The base carries a small SCARA arm on a machine's floor or wall. 200 a year. Datum: shoulder axis at floor level, x forward, mm.

- Mounting faces z 0 and x −162, each for M10 screws and 6 mm dowels; foot within 300 x 220
- Drive flange 134 dia, 10 thick, flush with the top at z 288; 92 dia below it. Six M5 (first at 30°) and a 4 mm dowel (60°) on a 121 circle. Its 60 mm square motor hangs to z 132
- Shelf z 243: M40 gland at x −115, thread 18 long, nut 5; post screws M4 at x −136.5 and −91.5, y ±29.5; cable clamp below, M4 at x −108, y ±34
- Connector plate 84 x 164 x 4 on the +y side, back at y 60, centre z 150; M4 at 72 x 146
- Closed bottom; internal earth screw M4
- Arm's stop, radius 75 to 89 (its flanks from 79), z 276 to 299, is met 26° either side of −x; about 8 kN in a runaway
- Tilt 215 N m
- Shoulder's zero mark at the top on the −y side, in line with the arm's

A hollow upright with two square mounting faces, 200 times a year, suits a sand casting in A356, heat-treated to T6. One core forms the whole inside and comes out through the open floor, which a cover closes later.

A round column surrounds the motor, and a narrower box behind it carries gland and post. Walls are 5 mm with 1° of draft; the foot is 17 mm thick and the wall plate up to 18, since they take the M10 screws. Milled pads give the screw heads a flat seat.

The deck under the drive is 16 mm thick, for M5 threads right through. The shelf is 10 mm, so the gland's 18 mm thread still leaves room for its nut. Round the connector window the wall grows inward by a frame 8 mm deep, which gives the M4 screws their thread.

The stop lug has radial flanks, so it meets the arm's stop face to face. It is cast into the column, with 3 mm fillets at its roots. The stop covers only 5.6 x 12 mm of a flank, so a runaway's 8 kN presses there with about 120 MPa. As cast, A356 yields at about 85 MPa; T6 brings it to 165 at least, so the order must name that temper. A 12 mm relief is milled into the wall face, where the metal behind the cavity would otherwise be about 19 mm thick.

CAD program (build123d, mm):

```python
"""Base."""

import math
from collections import namedtuple
from functools import cache
from build123d import *

LEAD_IN = 0.5
PITCH = {3: 0.5, 4: 0.7, 5: 0.8, 6: 1, 8: 1.25}
CLEARANCE = {3: 3.4, 4: 4.5, 5: 5.5, 6: 6.6, 10: 11}
DRILL_POINT = 140
DOWEL_TIGHT = 3.98
DOWEL_SEAT = 6.3
BACK_X, FOOT_FRONT, FOOT_CORNER_X, FOOT_HALF, FOOT_T, FOOT_CORNER_R = -162, 99, 85, 97, 17, 20
WALL_T, WALL_CORNER_R, SHOULDER_Z, BASE_TOP = 18, 36, 243, 288
COLUMN_R, BOX_HALF, BOX_EDGE_R, BLEND_R, ROOT_R, HEEL_R, CAST_DRAFT = 78, 56, 11, 28, 10, 5, 1
CAST_STOCK, BACK_STOCK, CAST_WALL = 3, 6, 5
LUG_X, LUG_ANGLE, LUG_ROOT_R = -77, 26, 3
ROOM_BACK, ROOF_Z, DECK_Z, DECK_HOLE_D, ROOM_EDGE_R = -143, 233, 262, 110, 3
FOOT_BOLTS_X, FOOT_BOLT_Y, FOOT_DOWEL_X, MOUNT_DOWEL_D = (-102, 73), 83, 57, 6
WALL_BOLTS_Z, WALL_BOLT_Y, WALL_DOWEL_Z = (53, 210), 80, 69
PAD_Y, PAD_R, FOOT_PAD_Z = 67, 6, 15
FOOT_PADS = ((-126, -78), (43, 110))
WALL_PADS = ((-147.5, 38, 80), (-149.5, 190, 255))  # face x, from z, to z
TICK_W, TICK_L, TICK_DEPTH = 1.5, 10, 0.5
RELIEF_Z, RELIEF, RELIEF_DEPTH = 128, (100, 200), 12  # in the wall face
PANEL_Y = 60
PANEL_Z = 150
PANEL_W = 84
PANEL_H = 164
PANEL_R = 9
PANEL_BOSS_T, PANEL_BOSS_LAP, FRAME_SLOPE, FRAME_EDGE_R, WINDOW_W, WINDOW_H, PANEL_SCREWS = 8, 2, 20, 5, 64, 148, (72, 146)
FLOOR_RECESS = 5
FLOOR_LAP = 5
FLOOR_BACK = -155
BASE_EARTH_Z = 14
EARTH_NOTCH_W = 9
EARTH_THREAD_L = 6
BASE_EARTH = (-149.5, 0)
FLOOR_SCREWS = [(x, side * y) for x, y in ((-132, 55.5), (55, 55)) for side in (-1, 1)]
HOSE_X = -115
GLAND_HOLE_D = 40.5
LOOM_MOUNTS = [(7, side * 34) for side in (-1, 1)]
POST_FEET = ((-31, -12), (14, 33))
POST_SCREWS = [((a + b) / 2, side * 29.5) for a, b in POST_FEET for side in (-1, 1)]
Adapter = namedtuple("Adapter", "gear_side_d motor_side_d pcd screw head_sunk ring_d")
J1_ADAPTER = Adapter(134, 92, 121, 5, 5.5, 80)
ADAPTER_T = 10
ADAPTER_SCREWS = 6
ADAPTER_DOWEL_ANGLE = 60
UP = (Align.CENTER, Align.CENTER, Align.MIN)
FLIP = Rot(180, 0, 0)


def tan(degrees):
    return math.tan(math.radians(degrees))


def polar(r, degrees):
    return r * math.cos(math.radians(degrees)), r * math.sin(math.radians(degrees))


def ring_of(pcd, count, start=0):
    return [polar(pcd / 2, start + 360 * k / count) for k in range(count)]


def grid_of(across, along):
    return [(a * across / 2, b * along / 2) for a, b in ((1, 1), (-1, 1), (-1, -1), (1, -1))]


def at(z, points=((0, 0),), up=True):
    """Places on the level z whose own z points out of the work."""
    return [Pos(x, y, z) * (Location() if up else FLIP) for x, y in points]


def facing(point, way):
    return Plane(point, z_dir=way).location


def chamfered(profile):
    """A profile of (diameter, z) or (diameter, z, chamfer), with its chamfers drawn."""
    points = []
    for k, (d, z, *size) in enumerate(profile):
        for other in (profile[k - 1], profile[(k + 1) % len(profile)]) if size else ():
            way = Vector((other[0] - d) / 2, other[1] - z).normalized() * size[0]
            points.append((d + 2 * way.X, z + way.Y))
        if not size:
            points.append((d, z))
    return points


def turned(profile):
    with BuildPart() as p:
        with BuildSketch(Plane.XZ):
            Polygon(*[(d / 2, z) for d, z in chamfered(profile)], align=None)
        revolve(axis=Axis.Z)
    return p.part


def drill_depth(d, depth):
    return depth + 3 * PITCH[d]


def bore(d, depth, lead_in=0):
    """A flat-bottomed hole, down from each place."""
    mouth = [(d + 2 * lead_in, 0), (d, -lead_in)] if lead_in else [(d, 0)]
    add(turned([(0, 0), *mouth, (d, -depth), (0, -depth)]), mode=Mode.SUBTRACT)


def drilled(d, depth):
    add(turned([(0, 0), (d, 0), (d, -depth), (0, -depth - d / 2 / tan(DRILL_POINT / 2))]), mode=Mode.SUBTRACT)


def tapped(d, depth):
    """A blind thread, with its deeper core hole."""
    drilled(d - PITCH[d], drill_depth(d, depth))
    bore(d, depth)


def dowel_seat(d=DOWEL_TIGHT, depth=DOWEL_SEAT):
    """A blind hole, drilled and reamed."""
    drilled(round(d) - 0.2, depth + 0.7)
    bore(d, depth)


PANEL_SEAT = Plane((0, PANEL_Y, PANEL_Z), x_dir=(-1, 0, 0), z_dir=(0, 1, 0))


def column_and_box(inset, back, box_top, top):
    """The round column and the box behind it, blended, as they leave the sand."""
    with BuildPart() as p:
        with BuildSketch(Plane.XY.offset(-CAST_STOCK)):
            with Locations((back, 0)):
                Rectangle(-back - 16, 2 * (BOX_HALF - inset), align=(Align.MIN, Align.CENTER))
        extrude(amount=box_top + CAST_STOCK, taper=CAST_DRAFT)
        fillet(p.edges().filter_by(Axis.X).group_by(Axis.Z)[-1], BOX_EDGE_R - inset / 2)
        with Locations((0, 0, -CAST_STOCK)):
            Cone(COLUMN_R - inset, COLUMN_R - inset - (top + CAST_STOCK) * tan(CAST_DRAFT), top + CAST_STOCK, align=UP)
        fillet([e for e in p.edges(Select.NEW) if e.center().Z > 1], BLEND_R - inset)
    return p.part


def window_frame():
    """Inside the column, the wall is thicker round the connector plate's window; its edges slope down to the wall."""
    back, half, deep = PANEL_SEAT.offset(-PANEL_BOSS_T), PANEL_H / 2 + PANEL_BOSS_LAP, COLUMN_R - PANEL_Y + PANEL_BOSS_T
    with BuildPart() as p:
        with BuildSketch(back):
            Rectangle(2 * COLUMN_R, 2 * half)
        extrude(amount=deep, taper=-FRAME_SLOPE)
        fillet(p.edges().filter_by(Axis.X).group_by(Axis.Y)[0], FRAME_EDGE_R)
        with BuildSketch(back):
            RectangleRounded(WINDOW_W - CAST_STOCK, WINDOW_H - CAST_STOCK, 2 * PANEL_R)
        extrude(amount=deep, taper=FRAME_SLOPE, mode=Mode.SUBTRACT)
    return p.part


@cache
def base_room():
    with BuildPart() as p:
        add(column_and_box(CAST_WALL, ROOM_BACK - 2, ROOF_Z, DECK_Z))
        ends = [p.faces().sort_by(Axis.X)[0], p.faces().sort_by(Axis.Z)[-1]]
        fillet([e for face in ends for e in face.edges() if e.center().Z > 1], ROOM_EDGE_R)
        add(window_frame(), mode=Mode.SUBTRACT)
        fillet(p.edges(Select.NEW), ROOM_EDGE_R)
    return p.part


@cache
def base_casting():
    """The outside of the casting, with stock on the faces that are machined."""
    high = BASE_TOP + 2 * CAST_STOCK
    with BuildPart() as angle:
        with BuildSketch(Plane.XY.offset(-CAST_STOCK)) as foot:
            with BuildLine():
                Polyline((FOOT_CORNER_X, FOOT_HALF), (BACK_X - BACK_STOCK, FOOT_HALF), (BACK_X - BACK_STOCK, -FOOT_HALF), (FOOT_CORNER_X, -FOOT_HALF))
                ThreePointArc((FOOT_CORNER_X, -FOOT_HALF), (FOOT_FRONT, 0), (FOOT_CORNER_X, FOOT_HALF))
            make_face()
            fillet(foot.vertices().group_by(Axis.X)[-1], FOOT_CORNER_R)
        extrude(amount=high, taper=CAST_DRAFT)
        with BuildSketch(Plane.XZ) as notch:
            wall = BACK_X + WALL_T
            Polygon((wall, FOOT_T), (2 * FOOT_FRONT, FOOT_T), (2 * FOOT_FRONT, high + FOOT_T), (wall - high * tan(CAST_DRAFT), high + FOOT_T), align=None)
            fillet(notch.vertices().sort_by_distance((wall, FOOT_T, 0))[0], HEEL_R)
        extrude(amount=2 * FOOT_HALF, both=True, mode=Mode.SUBTRACT)
    with BuildPart() as p:
        add(column_and_box(0, BACK_X + 4, SHOULDER_Z + CAST_STOCK / 2, BASE_TOP + CAST_STOCK))
        add(angle.part)
        fillet([e for e in p.edges(Select.NEW) if e.center().Z > 1], ROOT_R)
        with BuildSketch(Plane.YZ.offset(BACK_X - 2 * BACK_STOCK)):  # the wall plate's top, with round corners
            crown = SHOULDER_Z + CAST_STOCK
            half = FOOT_HALF - (crown - WALL_CORNER_R) * tan(CAST_DRAFT) + 0.2
            with Locations((0, crown - WALL_CORNER_R)):
                Rectangle(4 * half, high, align=(Align.CENTER, Align.MIN))
                RectangleRounded(2 * half, 2 * WALL_CORNER_R + 0.01, WALL_CORNER_R, mode=Mode.SUBTRACT)
        extrude(amount=2 * (BACK_STOCK + WALL_T), mode=Mode.SUBTRACT)
        with BuildSketch(Plane.XY.offset(ROOF_Z)) as lug:  # the lug that stops the shoulder, with radial flanks
            Polygon(*[(x, side * x * tan(LUG_ANGLE)) for x, side in ((LUG_X - CAST_STOCK, 1), (LUG_X / 2, 1), (LUG_X / 2, -1), (LUG_X - CAST_STOCK, -1))], align=None)
            fillet(lug.vertices().group_by(Axis.X)[0], LUG_ROOT_R)
        extrude(amount=BASE_TOP + CAST_STOCK - ROOF_Z, dir=(0, 0, 1), taper=CAST_DRAFT)
        fillet([e for e in p.edges(Select.NEW) if e.bounding_box().min.Z < BASE_TOP], LUG_ROOT_R)
    return p.part


def floor_outline(gap=0.0):
    with BuildSketch() as s:
        Circle(COLUMN_R + FLOOR_LAP - gap)
        with Locations((FLOOR_BACK + gap, 0)):
            RectangleRounded(-ROOM_BACK, 2 * (BOX_HALF + FLOOR_LAP - gap), 2 * FLOOR_LAP - gap, align=(Align.MIN, Align.CENTER))
        fillet([v for v in s.vertices() if -COLUMN_R < v.X < 0], BLEND_R + gap)
    return s.sketch


FOOT_BOLTS = [(x, side * FOOT_BOLT_Y) for x in FOOT_BOLTS_X for side in (-1, 1)]
FOOT_DOWELS = [(FOOT_DOWEL_X, side * FOOT_BOLT_Y) for side in (-1, 1)]
WALL_BOLTS = [(side * WALL_BOLT_Y, z) for z in WALL_BOLTS_Z for side in (-1, 1)]
WALL_DOWELS = [(side * WALL_BOLT_Y, WALL_DOWEL_Z) for side in (-1, 1)]
TICK_Y = -(COLUMN_R - BASE_TOP * tan(CAST_DRAFT) - TICK_DEPTH)


def adapter_screws(a):
    return ring_of(a.pcd, ADAPTER_SCREWS, 30)


def adapter_dowel(a):
    return [polar(a.pcd / 2, ADAPTER_DOWEL_ANGLE)]


def wall_relief():
    with BuildSketch(Plane.YZ.offset(BACK_X)) as s:
        with Locations((0, RELIEF_Z)):
            RectangleRounded(*RELIEF, PANEL_R)
    return s.sketch


def panel_recess():
    with BuildSketch(PANEL_SEAT) as s:
        RectangleRounded(PANEL_W + 1, PANEL_H + 1, PANEL_R + 0.5)
    return s.sketch


def panel_window():
    with BuildSketch(PANEL_SEAT) as s:
        RectangleRounded(WINDOW_W, WINDOW_H, PANEL_R)
    return s.sketch


@cache
def make_base():
    with BuildPart() as p:
        add(base_casting())
        add(base_room(), mode=Mode.SUBTRACT)
        with BuildSketch(Plane.XZ):  # floor face, wall face, post seat and column top
            Polygon((BACK_X, 0), (2 * FOOT_FRONT, 0), (2 * FOOT_FRONT, BASE_TOP), (LUG_X, BASE_TOP), (LUG_X, SHOULDER_Z), (BACK_X, SHOULDER_Z), align=None)
        extrude(amount=2 * FOOT_HALF, both=True, mode=Mode.INTERSECT)
        # seat of the shoulder drive
        seat = BASE_TOP - ADAPTER_T
        with Locations(at(BASE_TOP)):
            bore(J1_ADAPTER.gear_side_d, ADAPTER_T, LEAD_IN)
            bore(DECK_HOLE_D, BASE_TOP - DECK_Z + 1)
        with Locations(at(seat, adapter_screws(J1_ADAPTER))):
            bore(J1_ADAPTER.screw, seat - DECK_Z + 1)
        with Locations(at(seat, adapter_dowel(J1_ADAPTER))):
            dowel_seat()
        # gland, post and loom clamp
        with Locations((HOSE_X, 0, SHOULDER_Z)):
            bore(GLAND_HOLE_D, SHOULDER_Z - ROOF_Z + 1)
            with Locations(POST_SCREWS):
                bore(4, SHOULDER_Z - ROOF_Z + 1)
            with Locations(LOOM_MOUNTS):
                bore(CLEARANCE[4], SHOULDER_Z - ROOF_Z + 1)
        # floor cover, bolts and dowels
        extrude(floor_outline(), amount=FLOOR_RECESS, mode=Mode.SUBTRACT)
        with Locations(at(FLOOR_RECESS, FLOOR_SCREWS, up=False)):
            tapped(4, 8)
        with Locations(at(0, FOOT_BOLTS, up=False)):
            bore(CLEARANCE[10], FOOT_T + 1)
        with Locations(at(0, FOOT_DOWELS, up=False)):
            bore(MOUNT_DOWEL_D, FOOT_T + 1)
        # earth point, in a notch of the back wall
        with BuildSketch():
            with Locations((BASE_EARTH[0] + EARTH_NOTCH_W / 2, BASE_EARTH[1])):
                SlotCenterToCenter(EARTH_NOTCH_W, EARTH_NOTCH_W)
        extrude(amount=BASE_EARTH_Z, mode=Mode.SUBTRACT)
        with Locations(at(BASE_EARTH_Z, [BASE_EARTH], up=False)):
            tapped(4, EARTH_THREAD_L)
        # connector plate, which is free whether the robot stands or hangs
        extrude(panel_recess(), amount=FOOT_HALF - PANEL_Y, mode=Mode.SUBTRACT)
        extrude(panel_window(), amount=-PANEL_BOSS_T - 1, mode=Mode.SUBTRACT)
        with Locations([PANEL_SEAT.location * place for place in at(0, grid_of(*PANEL_SCREWS))]):
            bore(4, PANEL_BOSS_T + 1)
        # wall face: relief, bolts and dowels
        extrude(wall_relief(), amount=RELIEF_DEPTH, mode=Mode.SUBTRACT)
        for d, places in ((CLEARANCE[10], WALL_BOLTS), (MOUNT_DOWEL_D, WALL_DOWELS)):
            with Locations([facing((BACK_X, y, z), (-1, 0, 0)) for y, z in places]):
                bore(d, ROOM_BACK - BACK_X + CAST_STOCK)
        # pads under the bolt heads
        for side in (-1, 1):
            with BuildSketch(Plane.XZ.offset(side * PAD_Y)):
                for start, end in FOOT_PADS:
                    with Locations(((start + end) / 2, FOOT_PAD_Z + PAD_R)):
                        SlotOverall(end - start, 2 * PAD_R)
                for face, start, end in WALL_PADS:
                    with Locations((face + PAD_R, (start + end) / 2)):
                        SlotOverall(end - start, 2 * PAD_R, rotation=90)
            extrude(amount=side * FOOT_HALF, mode=Mode.SUBTRACT)
        # zero mark of the shoulder
        with BuildSketch(Plane.XZ.offset(-TICK_Y)):
            with Locations((0, BASE_TOP)):
                SlotCenterToCenter(2 * TICK_L, TICK_W, rotation=90)
        extrude(amount=4 * TICK_DEPTH, mode=Mode.SUBTRACT)
    return p.part


result = make_base()
```
